A servo motor's rotor turns on this part at 3000 rpm and delivers up to 18 Nm, with 600 N across it 32.5 mm ahead of the mounting face and 180 N along it. With that face as zero and rearward positive, the output end is 19 h6 from -55 to at least -10, with a 6 x 6 x 40 mm key 2.5 mm from the tip and an M6 thread 22 mm deep; a 20 mm lip seal spans -4 to 3, a 20 x 14 mm bearing that must hold the shaft both ways starts at 7, and a 17 x 12 mm bearing starts at 151. Rotor cores of 24 mm bore fill 39 to 129 between balance rings of 27 mm bore in front and 23 mm behind, and a 9 mm encoder hub starts at 173.5, clamped by an M4 screw; 20,000 are made yearly.

Every bore must pass freely to its own seat, so the diameters step down both ways from a 27 mm collar: 26.5, 20 and 19 mm forward; 24, 23, 22, 17, 14 and 9 mm rearward. The cores stop against the collar.

C45 bar is turned, the keyway milled and the seal track hardened; the seats are then ground between centres. Both threaded ends have 60° centre seats for this.

- The front bearing sits between a 26.5 mm shoulder and a circlip groove, which hold the shaft both ways.
- The highest nominal bending stress is in the 19.4 mm grinding relief by that shoulder: 27 Nm / 718 mm³ = 38 MPa, low for C45.
- The seal track is 19.97 mm, just under the bearing seat, so the bearing slides over without scoring it.
- The core seat is s6, for a shrink fit that needs no key.

The model, in FreeCAD:

```python
"""Shaft."""

import FreeCAD as App
import Part
from FreeCAD import Vector
import math

FRAME = 110
STACK = 90  # the 6 Nm length; each Nm less takes 15 off the stack and the housing
LEAD_IN = 0.5
TAP_DRILL = {3: 2.5, 4: 3.3, 5: 4.2, 6: 5}
FLANGE_T = 12
FRONT_BEARING, FRONT_BEARING_AT = (20, 47, 14), 7  # 6204
REAR_BEARING = (17, 40, 12)  # 6203
FRONT_BEARING_END = FRONT_BEARING_AT + FRONT_BEARING[2]
SEAL_TRACK_D = 19.97  # the bearing slips over it without scoring it
CIRCLIP_T, CIRCLIP_GROOVE_D, CIRCLIP_GROOVE_W, CIRCLIP_PLAY = 1.2, 19, 1.3, 0.06  # DIN 471, shaft 20
WAVE_GAP = 2
HOUSING_LENGTH = STACK + 54
SHIELD_AT = FLANGE_T + HOUSING_LENGTH
SHIELD_T = 12
REAR_SEAT_FLOOR = 9
REAR_BEARING_AT = SHIELD_AT + REAR_SEAT_FLOOR - WAVE_GAP - REAR_BEARING[2]
SEAT_H = 2.5
SHAFT_TIP, SHAFT_D, SHAFT_STEP = -55, 18.99, -7
KEY = 6
KEY_LENGTH = 40
KEY_FROM_TIP = 2.5
KEYWAY_DEPTH = 3.5
KEYWAY_W = 5.97  # P9
END_THREAD = (6, 22, 26)  # size, depth of thread, depth of hole
JOURNAL_FIT, CORE_FIT, RING_FIT, STUB_PLAY = 0.01, 0.035, 0.05, 0.02  # bearings (k5), cores (s6), balance rings, encoder
FRONT_SHOULDER_D, COLLAR_D, CORE_BORE, REAR_RING_BORE, REAR_SHOULDER_D, NECK_D, STUB_D = 26.5, 27, 24, 23, 22, 14, 9  # each part passes freely to its own seat
RELIEF_W, RELIEF_DEPTH = 2, 0.3
STUB_THREAD = (4, 10, 13)
CENTRES = {4: (6.7, 4.3, 3.2), 6: (9.6, 6.4, 5)}  # DIN 332-D by thread: mouth of the 60 degree seat, counterbore, its depth
STACK_AT = FLANGE_T + (HOUSING_LENGTH - STACK) / 2
STACK_END = STACK_AT + STACK
RING_T = 10
RING_CUP = (50, 4)
ENCODER_SEAT = SHIELD_AT + SHIELD_T + SEAT_H
ENCODER_LIFT = 4
ENCODER_AT = ENCODER_SEAT + ENCODER_LIFT
HUB_AT, ENCODER_HUB_LENGTH, HUB_END_T = ENCODER_AT - 1, 27, 3
SHAFT_END = HUB_AT + ENCODER_HUB_LENGTH - HUB_END_T - 1


def slope(degrees):
    return math.tan(math.radians(degrees))


def half_section(corners):
    """A face to revolve about z, through corners (radius, z)."""
    points = [Vector(r, 0, z) for r, z in corners]
    return Part.Face(Part.makePolygon(points + points[:1]))


def ring_section(bore, outside, z0, z1):
    return half_section([(bore / 2, z0), (outside / 2, z0), (outside / 2, z1), (bore / 2, z1)])


def bored(contour):
    """The room inside a contour (radius, z)."""
    return half_section([(0, contour[0][1]), *contour, (0, contour[-1][1])])


def revolved(face):
    return face.revolve(Vector(0, 0, 0), Vector(0, 0, 1), 360)


def facing(z, way):
    """The placement of a face at z that looks up (1) or down (-1)."""
    return App.Placement(Vector(0, 0, z), App.Rotation(Vector(1, 0, 0), 0 if way > 0 else 180))


JOURNAL_R, REAR_JOURNAL_R, CORE_SEAT_R = (FRONT_BEARING[0] + JOURNAL_FIT) / 2, (REAR_BEARING[0] + JOURNAL_FIT) / 2, (CORE_BORE + CORE_FIT) / 2
COLLAR_R, REAR_RING_SEAT_R, STUB_R = (COLLAR_D + RING_FIT) / 2, (REAR_RING_BORE + RING_FIT) / 2, (STUB_D - STUB_PLAY) / 2
RING_SEAT = RING_T - RING_CUP[1] + 1
COLLAR_AT, REAR_RING_SEAT_END, REAR_JOURNAL_END = STACK_AT - RING_SEAT, STACK_END + RING_SEAT, REAR_BEARING_AT + REAR_BEARING[2] + 1
SHAFT_FRONT = [  # from the tip to the collar
    (SHAFT_D / 2 - 1, SHAFT_TIP), (SHAFT_D / 2, SHAFT_TIP + 1), (SHAFT_D / 2, SHAFT_STEP), (JOURNAL_R, SHAFT_STEP + 1), (JOURNAL_R, FRONT_BEARING_END),
    (FRONT_SHOULDER_D / 2 - 0.3, FRONT_BEARING_END), (FRONT_SHOULDER_D / 2, FRONT_BEARING_END + 0.3), (FRONT_SHOULDER_D / 2, COLLAR_AT - 1), (COLLAR_R, COLLAR_AT),
]
SHAFT_REAR = [  # from the encoder's end to the collar
    (STUB_R - LEAD_IN, SHAFT_END), (STUB_R, SHAFT_END - LEAD_IN), (STUB_R, HUB_AT), (NECK_D / 2 - LEAD_IN, HUB_AT), (NECK_D / 2, HUB_AT - LEAD_IN),
    (NECK_D / 2, REAR_JOURNAL_END), (REAR_JOURNAL_R - LEAD_IN, REAR_JOURNAL_END), (REAR_JOURNAL_R, REAR_JOURNAL_END - 1), (REAR_JOURNAL_R, REAR_BEARING_AT),
    (REAR_SHOULDER_D / 2 - LEAD_IN, REAR_BEARING_AT), (REAR_SHOULDER_D / 2, REAR_BEARING_AT - LEAD_IN), (REAR_SHOULDER_D / 2, REAR_RING_SEAT_END + 2), (REAR_RING_SEAT_R, REAR_RING_SEAT_END),
    (REAR_RING_SEAT_R, STACK_END + 1), (CORE_SEAT_R, STACK_END - 1), (CORE_SEAT_R, STACK_AT), (COLLAR_R - 0.3, STACK_AT), (COLLAR_R, STACK_AT - 0.3),
]
CIRCLIP_AT = FRONT_BEARING_AT - CIRCLIP_T - CIRCLIP_PLAY
SHAFT_GROOVES = [  # (floor radius, from, to): the circlip's, and a relief at each ground shoulder
    (CIRCLIP_GROOVE_D / 2, CIRCLIP_AT, CIRCLIP_AT + CIRCLIP_GROOVE_W), (JOURNAL_R - RELIEF_DEPTH, FRONT_BEARING_END - RELIEF_W, FRONT_BEARING_END),
    (CORE_SEAT_R - RELIEF_DEPTH, STACK_AT, STACK_AT + RELIEF_W), (REAR_JOURNAL_R - RELIEF_DEPTH, REAR_BEARING_AT, REAR_BEARING_AT + RELIEF_W),
]
KEY_AT, KEYWAY_FLOOR = SHAFT_TIP + KEY_FROM_TIP + KEY_LENGTH / 2, round(SHAFT_D) / 2 - KEYWAY_DEPTH


def centre_hole(size, depth, drilled):
    """A 60 degree seat for the centre, a counterbore that keeps the thread clear of it, and the tapped hole, from z = 0 down."""
    mouth, bore, sunk = CENTRES[size]
    seat, core = (mouth - bore) / 2 / slope(30), TAP_DRILL[size]
    return revolved(bored([(mouth / 2, 0), (bore / 2, -seat), (bore / 2, -sunk), (size / 2, -sunk), (size / 2, -depth), (core / 2, -depth), (core / 2, -drilled)]))


def keyway():
    r, half = KEYWAY_W / 2, (KEY_LENGTH - KEY) / 2
    low, high = KEY_AT - half, KEY_AT + half
    a, b = Vector(KEYWAY_FLOOR, r, low), Vector(KEYWAY_FLOOR, r, high)
    c, d = Vector(KEYWAY_FLOOR, -r, high), Vector(KEYWAY_FLOOR, -r, low)
    slot = Part.Wire([
        Part.LineSegment(a, b).toShape(),
        Part.Arc(b, Vector(KEYWAY_FLOOR, 0, high + r), c).toShape(),
        Part.LineSegment(c, d).toShape(),
        Part.Arc(d, Vector(KEYWAY_FLOOR, 0, low - r), a).toShape(),
    ])
    return Part.Face(slot).extrude(Vector(KEY, 0, 0))


part = revolved(bored(SHAFT_FRONT + SHAFT_REAR[::-1]))
for floor, start, end in [(SEAL_TRACK_D / 2, SHAFT_STEP, CIRCLIP_AT), *SHAFT_GROOVES]:
    part = part.cut(revolved(ring_section(2 * floor, FRAME, start, end)))
part = part.cut(keyway())
for thread, end in ((END_THREAD, facing(SHAFT_TIP, -1)), (STUB_THREAD, facing(SHAFT_END, 1))):
    part = part.cut(centre_hole(*thread).transformed(end.toMatrix()))

result = part.removeSplitter()
Part.show(result)
```
